Design the fingertip of a robot hand's index finger, in which the line that curls the finger ends and the elastic that opens it turns back. From its pivot, with x to the tip and z to the palm side, the finger's reach fixes the end at x 23; the segment before it offers a tongue 5.2 mm wide, from z -4.8 to 5, bored for a 2 x 10 mm pin that is knurled to 2.2 mm over its last 2 mm, with a toe at x 4.7 and a key 1.5 longer at its foot. The pin enters from the little finger's side; the 0.5 mm line leaves that tongue at x -0.9, z 3.9, pulls 12 N or more at a stall and ends in a 3 mm knot, the 1.2 mm elastic arrives in two strands 5.5 mm either side of the middle, and pupils handle it indoors and may push the end back with 5 N. Yearly need: 300.

The line ends here and the elastic turns back, and neither needs an extra part. The line runs through a 2 mm channel and comes out at the end, where its 3 mm knot can't be drawn in. The elastic comes up one channel, turns round a half circle of 5.5 mm radius and goes back down the other. The turn is a groove 1.6 mm wide, open at the back, so the loop can be laid in from outside.

The tip is PLA, printed on that flat back, which puts the groove on the bed and lets the fork's cheeks bend along the layers. The push gives 5 x 23 = 115 N mm at the pin.

The fork is 5.7 mm wide, with its floor 5 mm from the pivot and a recess for the tongue's key. Its pin sits in a blind hole drilled 2.05 mm, 0.05 wider than its plain length, and is held by its 2.2 mm knurl, which bites the cheek on the little finger's side. The end is a shallow dome of 20 mm radius with its edge rounded to 3, so no corner meets a pupil's hand.

CAD program (CadQuery, mm):

```python
"""Index finger tip."""

import math
import cadquery as cq

LEAD_IN = 0.3
SEGMENT_W, SEGMENT_H, CROWN_R, SIDE_R = 15.6, 9.8, 6, 3.2  # a rounded triangle
BACK_CUT = 0.5  # the back is cut flat through the rounds, so that they print
PIVOT_Z = 4.8  # above the back
TONGUE_W, SIDE_PLAY = 5.2, 0.25  # so close that the cheeks share a sideways push with the pin
FORK_W = TONGUE_W + 2 * SIDE_PLAY
FORK_TAIL, FORK_R = 3.2, 1.4
FORK_FLOOR = SEGMENT_H - PIVOT_Z  # so that it lands on the tongue's top at a right angle
TOE = 4.7  # the tongue's foot, which stops the hinge just past straight
KEY_L, KEY_RECESS_H = 1.5, 2.4  # the toe runs on under the fork's floor, so that a link that is upside down stops 1.2 short of its pin
TIP_R, DOME_R = 3, 20  # the fingertip: a shallow dome with a round edge
HINGE_PIN_L = 10
PIN_HOLE_D, DRILL_ANGLE = 2.05, 118  # printed, then drilled in both cheeks in line
DRILL_POINT = PIN_HOLE_D / 2 / math.tan(math.radians(DRILL_ANGLE / 2))
PIN_MOUTH_D, PIN_MOUTH_Y = 2.5, 5.6  # leads the drill and the pin in on the sloping flank
FINGER_PIN_SIDE = -1
TENDON_HOLE_D, TENDON_Z = 2.2, 3
TENDON_ENTRY_Z = 1.2
TIP_HOLE_D = 2  # narrower, so that the knot can't be drawn in
CORD_HOLE_D, CORD_Y, CORD_Z = 2, 5.5, -2
CORD_TAIL_Z = -2.9  # the cord's channels start low in the cheeks, under the pin, which lengthens its lever
CORD_TURN_BACK, CORD_GROOVE_W = 10.5, 1.6  # the cord turns in a groove in the fingertip's back
NOSE_R = TOE + FORK_FLOOR  # the tongue's round
MOUTH_X = math.sqrt(NOSE_R**2 - (TENDON_Z + TENDON_HOLE_D / 2 + TOE) ** 2) - FORK_FLOOR  # from the pivot: there the channel's roof ends


def arch(x):
    """The section of a digit at x, before its back is cut flat."""
    base = -PIVOT_Z - BACK_CUT
    crown_z = SEGMENT_H - PIVOT_Z - CROWN_R
    side_y, side_z = SEGMENT_W / 2 - SIDE_R, base + SIDE_R
    rise = side_z - crown_z
    lean = math.acos((CROWN_R - SIDE_R) / math.hypot(side_y, rise)) + math.atan2(rise, side_y)
    low_y, low_z = side_y + SIDE_R * math.cos(lean), side_z + SIDE_R * math.sin(lean)
    high_y, high_z = CROWN_R * math.cos(lean), crown_z + CROWN_R * math.sin(lean)
    return (
        cq.Workplane("YZ", origin=(x, 0, 0))
        .moveTo(-side_y, base)
        .lineTo(side_y, base)
        .tangentArcPoint((low_y, low_z), relative=False)
        .lineTo(high_y, high_z)
        .threePointArc((0, crown_z + CROWN_R), (-high_y, high_z))
        .lineTo(-low_y, low_z)
        .tangentArcPoint((-side_y, base), relative=False)
        .close()
    )


def key_outline(end, high):
    """The toe's key, or its recess, from the side: so high at its end, and rising from there at 45 degrees."""
    return [(end - 2 * KEY_L, -PIVOT_Z), (end, -PIVOT_Z), (end, high - PIVOT_Z), (end - 2 * KEY_L, high + 2 * KEY_L - PIVOT_Z)]


def tendon_way(length):
    """Two points on the axis of a link's tendon channel: in the fork's floor, and at its mouth."""
    return cq.Vector(FORK_FLOOR, 0, TENDON_ENTRY_Z), cq.Vector(length + MOUTH_X, 0, TENDON_Z)


def cord_way(length, side):
    """Two points on the axis of a link's cord channel: at the fork's tail, and at the fingertip."""
    return cq.Vector(-FORK_TAIL, side * CORD_Y, CORD_TAIL_Z), cq.Vector(length, side * CORD_Y, CORD_Z)


def square_to(start, end):
    """The plane from which a channel is cut, a little before its start."""
    return cq.Workplane(cq.Plane(start, (0, 1, 0), end - start)).workplane(offset=-1)


length = 23
pin_side = FINGER_PIN_SIDE

dome = (
    cq.Workplane("XY")
    .moveTo(-DOME_R, -DOME_R)
    .lineTo(length - DOME_R, -DOME_R)
    .threePointArc((length, 0), (length - DOME_R, DOME_R))
    .lineTo(-DOME_R, DOME_R)
    .close()
    .extrude(SEGMENT_H, both=True)
)
below = cq.Workplane("XY", origin=(0, 0, -PIVOT_Z)).rect(4 * length, 2 * SEGMENT_W).extrude(-SEGMENT_H)
part = (
    arch(-FORK_TAIL)
    .extrude(FORK_TAIL + length)
    .intersect(dome)
    .faces(">X").edges().fillet(TIP_R)
    .faces("<X").edges().fillet(FORK_R)
    .cut(below)
)

# fork, and the recess for the toe's key
part = part.cut(cq.Workplane("XY").box(2 * FORK_FLOOR, FORK_W, 2 * SEGMENT_H))
part = part.cut(
    cq.Workplane("XZ")
    .polyline(key_outline(FORK_FLOOR + KEY_L, KEY_RECESS_H))
    .close()
    .extrude(FORK_W / 2, both=True)
)

# the pin's hole
part = part.cut(
    cq.Workplane("XY")
    .polyline([
        (0, pin_side * SEGMENT_W),
        (PIN_MOUTH_D / 2, pin_side * SEGMENT_W),
        (PIN_MOUTH_D / 2, pin_side * (PIN_MOUTH_Y + LEAD_IN)),
        (PIN_HOLE_D / 2, pin_side * PIN_MOUTH_Y),
        (PIN_HOLE_D / 2, -pin_side * HINGE_PIN_L / 2),
        (0, -pin_side * (HINGE_PIN_L / 2 + DRILL_POINT)),
    ])
    .close()
    .revolve(360, (0, 0, 0), (0, 1, 0))
)

# channels of the tendon and the return cord
channel_l = FORK_TAIL + length + TOE
part = part.cut(square_to(*tendon_way(length)).circle(TIP_HOLE_D / 2).extrude(channel_l))
for side in (1, -1):
    part = part.cut(square_to(*cord_way(length, side)).circle(CORD_HOLE_D / 2).extrude(channel_l))

turn_x = length - CORD_TURN_BACK
outer, inner = CORD_Y + CORD_GROOVE_W / 2, CORD_Y - CORD_GROOVE_W / 2
groove = (
    cq.Workplane("XY", origin=(turn_x, 0, -PIVOT_Z))
    .moveTo(0, -outer)
    .threePointArc((outer, 0), (0, outer))
    .threePointArc((-CORD_GROOVE_W / 2, CORD_Y), (0, inner))
    .threePointArc((inner, 0), (0, -inner))
    .threePointArc((-CORD_GROOVE_W / 2, -CORD_Y), (0, -outer))
    .close()
    .extrude(PIVOT_Z + CORD_Z + CORD_GROOVE_W / 2)
)

result = part.cut(groove)
```
